The footwell of an arcade race car needs a front that closes it to view and ties its two side panels together. The panels' inner faces are 574 mm apart; measured forward from the front face of two frame posts, and up from the panels' lowest corner, their front edge runs from 52 mm behind at 0 mm up, to 83 mm ahead at 228 mm, straight up to 428 mm, and back to 37 mm behind at 588 mm. The posts stand between the panels over this whole height and must not be touched. A black wall fills the space between the posts, at their rear faces, from the footwell's floor, 57 mm up, to the top. Expect kicks and cleaning indoors; 100 a year.

The panels' edge gives the profile, and the posts decide where the sheet has to end. Followed all the way, both sloping parts would run into the posts. I stop the upper one 13 mm ahead of them and the lower one 8.5 mm ahead, which leaves slopes of 116 and 146 mm above and below the 200 mm upright face. So the top 66 mm and the lowest 102 mm of the front stay open. The posts can be seen there, and the wall hides the footwell only between them: past the outer side of each post one still looks in, through a gap 32 mm wide. So the front doesn't yet close the footwell to view. For that the sheet must run on along the panels' edges in a tongue at each corner, 28 mm wide, 84 mm long at the top and 119 mm at the bottom, which passes the post 4 mm clear.

It is a single rectangle of 1.52 mm DC01, laser cut 574 mm wide, as far as the panels' inner faces are apart, with two bends of 37° and 31°. The bends stiffen so wide a sheet without ribs; how it takes a kick is to be tested. It lies just outside the panels' edges, so the corner can be welded along its length and dressed before painting.

A moulded or pressed nose could be rounder, but no tool would pay at a hundred a year.

The part in build123d (millimetres):

```python
"""Cowl nose. x = 0 is midway between the panels; y runs forward from 464 behind the posts' front face, and z up from the panels' lowest corner."""

import math
from build123d import *

THIN = 1.52
SEAM = 0.2  # each flange stands back so far from a welded corner
TUBE = 44.45
FRAME_X = 233
POST_L = 32
COWL_X = FRAME_X + TUBE / 2 + POST_L
COWL = ((388, 572), (722, 1160), (815, 1160), (935, 1000), (935, 800), (800, 572))
EY = Vector(0, 1, 0)


def folded(t, out, *facets):
    """Sheet of thickness t on the side `out` of the first facet. Each later facet is bent, at an inside radius of t, about the edge that it shares
    with the earliest facet that has one; where two facets meet otherwise, they leave a seam."""
    rims = [[Vector(p) for p in facet] for facet in facets]
    normal = lambda rim: sum((a.cross(b) for a, b in zip(rim, rim[1:] + rim[:1])), Vector()).normalized()
    sides = lambda rim: list(zip(rim, rim[1:] + rim[:1]))
    same = lambda a, b: (a - b).length < 1e-4
    if normal(rims[0]).dot(Vector(out)) < 0:
        rims[0].reverse()
    shared = []
    for j in range(1, len(rims)):
        found = [(i, a, b, same(a, c)) for i in range(j) for a, b in sides(rims[i]) for c, d in sides(rims[j]) if same(a, c) and same(b, d) or same(a, d) and same(b, c)]
        if found[0][3]:
            rims[j].reverse()
        shared += [(i, j, a, b, k == 0) for k, (i, a, b, _) in enumerate(found)]
    normals, faces, bends = [normal(rim) for rim in rims], [Face(Wire.make_polygon(rim)) for rim in rims], []
    for i, j, a, b, bent in shared:
        along, angle = (b - a).normalized(), normals[i].get_angle(normals[j])
        inward = {i: normals[i].cross(along), j: along.cross(normals[j])}
        hollow = inward[j].dot(normals[i]) > 0
        back = (t * (1 + hollow) if bent else t * hollow) * math.tan(math.radians(angle / 2)) + SEAM * (not bent)
        for k in (i, j):
            p, q = a - along * 2 * back, b + along * 2 * back
            faces[k] = max((faces[k] - Face(Wire.make_polygon([p - inward[k], q - inward[k], q + inward[k] * back, p + inward[k] * back]))).faces(), key=lambda f: f.area)
        if bent:
            bends.append((i, j, a, along, (b - a).length, inward, back, angle, hollow))
    solids = [Solid.extrude(face, n * t) for face, n in zip(faces, normals)]
    for i, j, a, along, length, inward, back, angle, hollow in bends:
        ends = [[s for v in faces[k].vertices() if abs((Vector(v) - a).dot(inward[k]) - back) < 1e-4 and -3 * back <= (s := (Vector(v) - a).dot(along)) <= length + 3 * back] for k in (i, j)]
        p, q = (a + inward[i] * back + along * s for s in (max(map(min, ends)), min(map(max, ends))))
        hinge = Axis(p + normals[i] * t * (2 if hollow else -1), normals[i].cross(normals[j]))
        solids.append(Solid.revolve(Face(Wire.make_polygon([p, q, q + normals[i] * t, p + normals[i] * t])), angle, hinge))
    return solids[0].fuse(*solids[1:], tol=1e-4).clean().solid() if bends else solids[0]


def strip(t, out, path, width):
    """Sheet bent to a path of points, and swept by the vector width."""
    return folded(t, out, *[[Vector(a), Vector(b), Vector(b) + Vector(width), Vector(a) + Vector(width)] for a, b in zip(path, path[1:])])


path = [(-COWL_X, y - COWL[0][0], z - COWL[0][1]) for y, z in COWL[2:]]
path[0] = tuple(Vector(path[0]) + (Vector(path[1]) - Vector(path[0])) * 0.42)
path[-1] = tuple(Vector(path[-1]) + (Vector(path[-2]) - Vector(path[-1])) * 0.45)
with BuildPart() as nose:
    add(strip(THIN, EY, path, (2 * COWL_X, 0, 0)))

result = nose.part
```
